Cover for a pool robot's sealed motor box, 4 m under water, tested at 0.05 MPa. Coordinates: x from the middle, y rearward from the front axle, z up from the pool floor.

- **Box:** rim at z 143, outside x ±92, y −5 to 130, walls 3.8 mm, a 14 mm flange with an O-ring. 4.2 mm screws at x 0, ±50, y −14, 139; x ±95, y −9, 134; x ±101, y 75.
- **Pump motor, hanging at 0, 90:** 14 mm spigot, four M4 on a 46 mm circle, self-sealing, with an O-ring under each head.
- **Servo shaft at 75, 90:** servo ears' top at z 124.5; 3.5 mm screws at x 70 and 80, y 55.2 and 104.7.
- **Both shafts:** 8 mm, two 22 × 7 lip seals each.
- **On top, at z 160:** pump duct, four 3.5 mm screws 44 mm from the pump's axis, at 45°; cable anchor, screws at −85, 30.5 and −101, 65, pulled up with 100 N; sockets M16 at 0, 16 and M12 at 52, 14, nuts 22 and 17 mm.

Yearly need: 30,000.

One flat moulding closes the box and carries everything that passes through it. PBT with 30% glass keeps it flat and steady in water.

The plate is 4 mm thick. Across the 127 mm opening the test pressure gives about 0.5 × 0.05 × 127²/4² = 25 MPa, before counting the ribs. A rim, 14 mm deep, drops inside the box with 0.3 mm of play. It centres the cover and keeps it flat on the O-ring between screws.

Towers of 29 mm hold the lip seals in pairs, with a tapered lead-in for pressing them home. The pump motor's spigot centres it in a 14.1 mm hole. The servo hangs on four bosses.

Bosses bring the duct and the anchor up to z 160. Ribs 9 mm high tie the anchor's bosses to each other and toward a corner screw, to spread the cable's pull. The sockets stand on pads at the same height, with hexagonal pockets below that stop their nuts turning.

The part in CadQuery (millimetres):

```python
"""Motor cover."""

import math
import cadquery as cq

SIDES = (1, -1)  # left, right
DRAFT = 0.6
MEDIUM = 3.5
LARGE = 4.2
MODULE = 2
BOX_X = 92
BOX_FRONT = -5
BOX_REAR = 130
BOX_TOP = 143
BOX_WALL = 3.8
FLANGE = 14
COVER_T = 4
COVER_RIM = 14
COVER_TOP = BOX_TOP + COVER_T
BOX_SCREWS = [*[(x, y) for x in (-50, 0, 50) for y in (BOX_FRONT - 9, BOX_REAR + 9)],
              *[(s * x, y) for s in SIDES for x, y in ((BOX_X + 3, BOX_FRONT - 4), (BOX_X + 9, 75), (BOX_X + 3, BOX_REAR + 4))]]
SHAFT_D = 8
SEAL_D, SEAL_W = 22, 7
TOWER_D, TOWER_H = SEAL_D + 7, 2 * SEAL_W + 0.5  # round a pair of seals
PUMP_Y = 90
PUMP_PCD = 46
SUPPLY_AT = (0, 16)
LIGHT_AT = (52, 14)
SOCKETS = dict(supply=(SUPPLY_AT, 16, 22), light=(LIGHT_AT, 12, 17))  # place, thread of the neck, and its nut across flats
DUCT_Z = 160
DUCT_ARMS = (45, 135, 225, 315)
DUCT_LEG_R = 44
DIVERTER_TEETH = 45
SERVO_TEETH = 30
SERVO_X, SERVO_EARS_Z = MODULE * (DIVERTER_TEETH + SERVO_TEETH) / 2, 122
ANCHOR_SCREWS = [(-85, 30.5), (-101, 65)]  # they hold the cable anchor


def tan(degrees):
    return math.tan(math.radians(degrees))


def polar(r, degrees):
    return r * math.cos(math.radians(degrees)), r * math.sin(math.radians(degrees))


def slab(at, w, h, length, draft, r=0, along=(1, 0, 0)):
    """A rectangle drawn up from its centre, or down if the length is negative; it narrows by the draft."""
    by = abs(length) * tan(draft)
    near = cq.Sketch().rect(w, h)
    far = cq.Sketch().rect(w - 2 * by, h - 2 * by)
    if r:
        near = near.vertices().fillet(r)
        far = far.vertices().fillet(r - by)
    return (
        cq.Workplane(cq.Plane(at, along, (0, 0, 1)))
        .placeSketch(near, far.moved(cq.Location(cq.Vector(0, 0, length))))
        .loft(ruled=True)
    )


def pegs(points, z, d, length, draft):
    """Round pins or holes up from a height, or down if the length is negative; they narrow by the draft."""
    h = abs(length)
    pin = cq.Solid.makeCone(d / 2, d / 2 - h * tan(draft), h, cq.Vector(0, 0, 0), cq.Vector(0, 0, length / h))
    return cq.Workplane("XY", origin=(0, 0, z)).pushPoints(points).eachpoint(lambda loc: pin.moved(loc))


def hexagon(across):
    """The diameter over the corners of a hexagon."""
    return 2 * across / math.sqrt(3)


def box_plan(by=0):
    return 2 * (BOX_X + by), BOX_REAR - BOX_FRONT + 2 * by


def about_pump(r, angles):
    return [(x, PUMP_Y + y) for x, y in (polar(r, a) for a in angles)]


SERVO_HOLES = [(SERVO_X + x, PUMP_Y + y) for x in (-5, 5) for y in (-34.85, 14.65)]
PUMP_SCREWS = about_pump(PUMP_PCD / 2, (0, 90, 180, 270))


def make_motor_cover():
    pump, servo = (0, PUMP_Y), (SERVO_X, PUMP_Y)
    spine = [cq.Vector(x, y, COVER_TOP) for x, y in [(ANCHOR_SCREWS[0][0], BOX_FRONT - 3), *ANCHOR_SCREWS]]
    middle = (0, (BOX_FRONT + BOX_REAR) / 2, BOX_TOP)
    cover = slab(middle, *box_plan(FLANGE), COVER_T, DRAFT, r=18)

    # its rim locates it, and keeps it flat on the O-ring between the screws
    rim = slab(middle, *box_plan(-BOX_WALL - 0.3), -COVER_RIM, 1, r=7)
    rim = rim.cut(slab(middle, *box_plan(-BOX_WALL - 2.6), -COVER_RIM, -DRAFT, r=4.7))
    cover = cover.union(rim)

    cover = cover.union(pegs([pump, servo], COVER_TOP, TOWER_D, TOWER_H, DRAFT))

    # cored screw bosses, each from its tip toward the wall that it stands on
    boss_d, pilot_d = 2 * MEDIUM + 0.6, round(0.82 * MEDIUM, 1)
    bosses = [
        (about_pump(DUCT_LEG_R, DUCT_ARMS) + ANCHOR_SCREWS, DUCT_Z, COVER_TOP - DUCT_Z),
        (SERVO_HOLES, SERVO_EARS_Z + 2.5, BOX_TOP - SERVO_EARS_Z - 2.5),
    ]
    for points, tip, length in bosses:
        cover = cover.union(pegs(points, tip, boss_d, length, -DRAFT))
        cover = cover.cut(pegs(points, tip, pilot_d, length, DRAFT))

    for w, h, x, y in ((176, 2.4, 0, 38), (2.4, 44, -30, 16), (2.4, 44, 30, 16), (2.4, 90, -54, 83)):
        cover = cover.union(slab((x, y, COVER_TOP), w, h, 5, DRAFT))
    for a, b in zip(spine, spine[1:]):  # ribs spread the cable's pull
        cover = cover.union(slab((a + b) * 0.5, (b - a).Length - 5, 2.6, 9, DRAFT, along=b - a))

    # the sockets stand level with the bosses on top, and their nuts lie in pockets
    for at, _, nut in SOCKETS.values():
        cover = cover.union(pegs([at], DUCT_Z, nut + 9, COVER_TOP - DUCT_Z, -DRAFT))
    for at, d, nut in SOCKETS.values():
        depth = DUCT_Z - COVER_T - BOX_TOP
        pocket = (
            cq.Workplane("XY", origin=(*at, DUCT_Z - COVER_T))
            .polygon(6, hexagon(nut + 0.4))
            .workplane(offset=-depth)
            .polygon(6, hexagon(nut + 0.4 + 2 * depth * tan(DRAFT)))
            .loft(ruled=True)
        )
        cover = cover.cut(pocket).cut(pegs([at], DUCT_Z - COVER_T, d + 0.3, COVER_T, -DRAFT))

    # moulded seats for two lip seals each, with a lead-in of 20 degrees
    cover = cover.cut(pegs([pump, servo], COVER_TOP, SEAL_D - 0.32, TOWER_H, -DRAFT))
    lead_in = cq.Solid.makeCone(
        SEAL_D / 2 + tan(20), SEAL_D / 2 - tan(20) / 2, 1.5, cq.Vector(0, 0, 0), cq.Vector(0, 0, -1)
    )
    for x, y in (pump, servo):
        cover = cover.cut(lead_in.moved(cq.Location(cq.Vector(x, y, COVER_TOP + TOWER_H))))

    return (
        cover.copyWorkplane(cq.Workplane("XY", origin=(0, 0, COVER_TOP)))
        .pushPoints([pump]).hole(14.1, COVER_T)
        .pushPoints([servo]).hole(SHAFT_D + 0.2, COVER_T)
        .pushPoints(PUMP_SCREWS).hole(4.3, COVER_T)
        .pushPoints(BOX_SCREWS).hole(LARGE + 0.4, COVER_T)
    )


result = make_motor_cover()
```
